- Closes the sump under a drone's spray tank, carries the outlet and lets the user take out the strainer for cleaning.
- Datum: the face that meets the sump's neck; z away from the tank.
- The neck is 62 across, with a 48 × 2 mm internal thread. An O-ring, 50 × 2.5, lies round the thread in a seat 2 deep.
- The outlet elbow's M16 stem passes through the middle. It is 19 long from its 21 mm hexagon, which bears on the outside and seals there with the elbow's own ring. The strainer screws onto the stem's last 7 mm inside.
- The strainer is 34 across and stands up into the tank.
- Pressure is 0.03 bar at most. Opened by wet, gloved hands, without tools.
- Farm chemicals.
- 250 a year.

The pressure is trifling, so grip, cleaning and chemicals decide. Polypropylene resists the liquid, and at 250 a year I turn it from bar and mill the grip.

The plug is 15 mm long. After its 3.2 mm relief about five turns of thread engage, enough to start it by feel. It is hollow, 39 mm inside, so that the 34 mm strainer comes out together with the cap.

The flat face squeezes the O-ring from 2.5 to 2 mm, a fifth of its cord, and then meets the neck, so it can't be crushed further.

The rim is 62 mm wide and 12 mm high, which is what the elbow's stem leaves beside the strainer's 7 mm. It has 14 hollows, each 1.5 mm deep, for wet gloves. Even at the hollows the face reaches 2 mm beyond the O-ring. The middle has a plain 16.5 mm hole: elbow and strainer clamp the cap between them, so it needs no second thread. A 16 mm hole would be no wider than the M16 stem and would bind if bored slightly under size; the extra half millimetre is the stem's play, and still leaves the hexagon 2.25 mm to bear on all round.

The part in FreeCAD (millimetres):

```python
"""Sump cap."""

import math
import FreeCAD as App
import Part
from FreeCAD import Vector


def sin(degrees):
    return math.sin(math.radians(degrees))


def cos(degrees):
    return math.cos(math.radians(degrees))


def circle_of(radius, count, start=0):
    return [(radius * cos(start + k * 360 / count), radius * sin(start + k * 360 / count)) for k in range(count)]


FLUTE_D = 10
FLUTE_DEPTH = 1.5
SUMP_FLUTES = 14
SUMP_THREAD = 48
SUMP_PITCH = 2
SUMP_D = 62
SUMP_CAP_H = 12
SUMP_PLUG = 15
OUTLET_HOLE = 16.5  # clears the elbow's M16 stem


def turned(profile):
    """A solid of revolution about z, from (radius, z) corners."""
    points = [Vector(r, 0, z) for r, z in profile]
    face = Part.Face(Part.makePolygon(points + points[:1]))
    return face.revolve(Vector(0, 0, 0), Vector(0, 0, 1), 360)


def relief(size, pitch):
    """Root radius and width of the groove behind a thread."""
    return size / 2 - 0.7 * pitch, max(1.6, 1.6 * pitch)


def plug_profile(thread, pitch, length):
    """A cap's hollow threaded plug below z = 0, from inside its mouth to its relief."""
    root, width = relief(thread, pitch)
    return [(root - 3, -length), (thread / 2 - pitch / 2, -length), (thread / 2, pitch / 2 - length), (thread / 2, -width), (root, -width), (root, 0)]


def flutes(diameter, count):
    """The centres of the grip's hollows round a cap."""
    return circle_of((diameter + FLUTE_D) / 2 - FLUTE_DEPTH, count, 180 / count)


plug = plug_profile(SUMP_THREAD, SUMP_PITCH, SUMP_PLUG)
cap = turned([(OUTLET_HOLE / 2, 0), (plug[0][0], 0), *plug, (SUMP_D / 2, 0), (SUMP_D / 2, SUMP_CAP_H - 1), (SUMP_D / 2 - 1, SUMP_CAP_H), (OUTLET_HOLE / 2, SUMP_CAP_H)])
# the seam of the rim falls in a flute
cap = cap.rotated(Vector(0, 0, 0), Vector(0, 0, 1), 180 / SUMP_FLUTES)
cap = cap.cut([Part.makeCylinder(FLUTE_D / 2, SUMP_CAP_H + 2, Vector(x, y, -1)) for x, y in flutes(SUMP_D, SUMP_FLUTES)])

result = cap.removeSplitter()
Part.show(result)
```
